- Closes the gap between a fan tray's front panel and the bay's mouth against radio leakage. Two a tray, 6,000 a year.
- Datum: the panel's front face and its middle.
- It sits on the panel's steel top flange, which is flat from 2.4 to 17 mm behind the face.
- Each strip lies between two raised pads, whose edges are 1.85 and 185.65 from the middle.
- With the tray home, the mouth's steel edge covers the first 6.4 mm behind the face, 1.0 above the flange.
- The tray slides in rear first, so the mouth runs along the strip from its rear edge.
- The whole tray must go in with under 100 N, connector included, so each strip may press with 15 N at most.
- It must conduct from flange to mouth, and stay on through repeated swaps.

The strip must touch with little force and must not be peeled off as the mouth slides over it. Soft foam in plated fabric conducts and gives way easily. It comes as a self-adhesive profile and is only cut to length, here 183 mm, to fit between the pads. The adhesive must be the conductive kind: a plain one under the whole base would insulate the strip from the flange.

The section is a wedge 13 wide. Its rear edge is 0.3 thick, well under the 1.0 gap, so the mouth passes over it and climbs slowly. The crest is 1.5 thick and lies 4 to 5 mm behind the panel's face, under the mouth's edge when the tray is home. There it is squeezed by 0.5, a third of its height.

With the tray home, about 3 mm of the width is squeezed. At 20 kPa that is 0.02 × 3 × 183 = 11 N. As the crest enters, 6 mm is squeezed, but mostly on the slope; I estimate 13 N. The wide base gives the adhesive area against the sliding.

CAD program (CadQuery, mm):

```python
"""Top gasket.

The origin is the middle of the strip's underside, 9 behind the panel's front face and 93.5 to the side of its middle.
X points to the front, Z up from the flange.
"""

import cadquery as cq

GASKET_W = 13
GASKET_T = 1.5
GASKET_L = 183
GASKET_EDGE, GASKET_CREST = 0.3, (4, 5)


def gasket_section(thickness):
    """A wedge, thin edge first: it slips into the bay's mouth, and only its crest is squeezed."""
    half = GASKET_W / 2
    return [(-half, 0), (half, 0), (half, GASKET_EDGE), (GASKET_CREST[1], thickness), (GASKET_CREST[0], thickness), (-half, GASKET_EDGE)]


length = GASKET_L
thickness = GASKET_T

# soft foam, 20 kPa at a third of squeeze, in plated fabric
gasket = (
    cq.Workplane("XZ")
    .polyline(gasket_section(thickness))
    .close()
    .extrude(length / 2, both=True)
)

result = gasket
```
